A dust bin has a port in its rear wall through which a docking station sucks it empty. A flap on the outside must keep the port shut at all other times. Positions are in mm from the port's centre.

- Port: 40 wide, 16 high, corner radius 3.
- Two Ø2.5 holes for hanging the flap, at 14 to each side and 11.5 above the centre; the wall is 1.8 thick.
- While cleaning, the robot's fan draws inward with up to 3,000 Pa. The flap must not be pulled through or leak much.
- The station draws outward, and the flap must then swing open by itself. It opens into a funnel 58 wide.
- The station's seal lands on the wall round a clear area of 65 × 29, centred 2 above the port.
- Fine dust and hair pass; users rinse the bin.
- Fitted without tools or glue. 60,000 a year.

One piece of silicone serves as seal, hinge and fastener, so there is no hinge pin to clog.

- The leaf is 43 × 23.4 and 1.2 thick. It overlaps the port by 1.5 at each side and 1.4 below, and it stays inside the station's seal.
- Inward suction presses on it with 3,000 Pa × 640 mm² = 1.9 N. A second layer of 1.2 therefore covers all but 1 mm at each side of the port. Twice the thickness is eight times as stiff in bending.
- This layer stops about 3 mm below the studs. The strip above it stays thin and bends as the hinge.
- Two studs, Ø2.58, are pulled through the wall. Their tapered heads, Ø3.3 at the root, hold behind it, and silicone is soft enough for the heads to pull out of the mould too.
- Each head ends in a tail, Ø2 and 10 long, to pull it by. The head alone is 1.5 long and jams in its Ø2.5 hole with its tip only 0.6 deep in the 1.8 wall; pushed from outside, so soft a stud squashes rather than follows. The tail then stands 8.8 out of the wall inside the bin for the fingers. The tails stay on, as snipping them would take a tool. They lie 2.5 above the port's edge, but once fitted they reach 11.6 into the bin, against the outgoing air, and hair may hang on them. Emptying a bin of long hair must show that it comes away and the flap still shuts.
- In the funnel it has 7.5 to spare at each side.

CAD program (CadQuery, mm):

```python
"""Outlet flap. Twice as thick over the port, so that the robot's own fan can't draw it in."""

import cadquery as cq

SIDES = (1, -1)
DRAFT = 0.6
PRESS = 0.08
BIN_WALL = 1.8
PORT_W, PORT_H, PORT_Z = 40, 16, 42
FLAP_T, FLAP_STUD_X, FLAP_STUD_D = 1.2, 14, 2.5
FLAP_TAIL_D, FLAP_TAIL_L = 2, 10
OUTLET_STUD_Z = 53.5


def disc_pads(r, start, end, lean=0):
    """A disc at each stud, extruded toward -y from start to end; it narrows toward end by the draft."""
    return (
        cq.Workplane("XZ", origin=(0, start, 0))
        .pushPoints([(side * FLAP_STUD_X, 0) for side in SIDES])
        .circle(r)
        .extrude(start - end, taper=lean)
    )


def flap(width, height, panel):
    """Hangs from two studs at z = 0, which point to -y and are pulled through the wall by their tails."""
    leaf = (
        cq.Workplane("XY", origin=(0, 0, -height))
        .box(width, FLAP_T, height + 2.5, centered=(True, False, False))
        .edges("|Y")
        .fillet(2)
    )
    return (
        leaf.union(panel)
        .union(disc_pads(FLAP_STUD_D / 2 + PRESS / 2, 0, -BIN_WALL - 0.1))
        .union(disc_pads(FLAP_STUD_D / 2 + 0.4, -BIN_WALL - 0.1, -BIN_WALL - 1.6, 25))
        .union(disc_pads(FLAP_TAIL_D / 2, -BIN_WALL - 1, -BIN_WALL - 1.6 - FLAP_TAIL_L, DRAFT))  # rooted inside the head
    )


top, height = PORT_Z + PORT_H / 2 - OUTLET_STUD_Z, OUTLET_STUD_Z - PORT_Z + PORT_H / 2 + 1.4

z0, z1 = 0.2 - height, top + 0.6
panel = (
    cq.Workplane("ZX", origin=(0, FLAP_T, (z0 + z1) / 2))
    .placeSketch(cq.Sketch().rect(z1 - z0, PORT_W - 2).vertices().fillet(2))
    .extrude(FLAP_T, taper=5)
)

result = flap(PORT_W + 3, height, panel)
```
